The package stands on four plate legs, and each needs a stiffener on its outer side. Measure from the top of the foot plate and the outer face of the leg's upright flange.

- The foot plate runs 243 mm outward and is 240 mm wide. Its two bolts stand 106 mm out and 80 mm either side of the centreline, under 37 mm washers.
- The flange is 200 mm wide and 655 mm high.
- On one leg, the oil cooler's bracket is fixed flat to the stiffener's side, from 165 to 303 mm up.

Each leg carries 11.3 kN (4.6 t × 9.81 / 4). The round vessel wedges the legs apart, so allow 9.8 kN outward (11.3 kN × tan 41°), acting 583 mm up. Indoor use. We need 240 a year.

The outward push bends the leg most at its foot, by 9.8 kN × 583 mm = 5.7 kN m, and less higher up. A triangular plate on edge follows that: it reaches 224 mm out at the foot and tapers to 12 mm near the top of the flange.

It is laser-cut from 12 mm S235. The outline is flat, so 240 a year need no tooling, and the steel welds readily to the leg.

The toe is 20 mm high and the top 12 mm wide, because pointed tips would burn away in welding. The toe stops 19 mm short of the foot plate's edge, which leaves room to carry the weld round it.

On the centreline the plate stands 55 mm clear of both washers, so a spanner gets in. Where the cooler's bracket lies against it, it is still at least 126 mm deep.

The model, in CadQuery:

```python
"""Leg gusset.

X points outward and Z up. The outer face of the leg's flange lies at X = 334, the top of the foot plate at Z = 325.
"""

import cadquery as cq

BEAM_H = 300
FOOT_T = 25
FOOT_TOP = BEAM_H + FOOT_T
LEG_X = 322
LEG_T = 12
LEG_TOP = 980
GUSSET_X = 558

x = LEG_X + LEG_T
plate = (
    cq.Workplane("XZ")
    .polyline([(x, FOOT_TOP), (GUSSET_X, FOOT_TOP), (GUSSET_X, FOOT_TOP + 20), (x + 12, LEG_TOP - 20), (x, LEG_TOP - 20)])
    .close()
    .extrude(LEG_T / 2, both=True)
)

result = plate
```
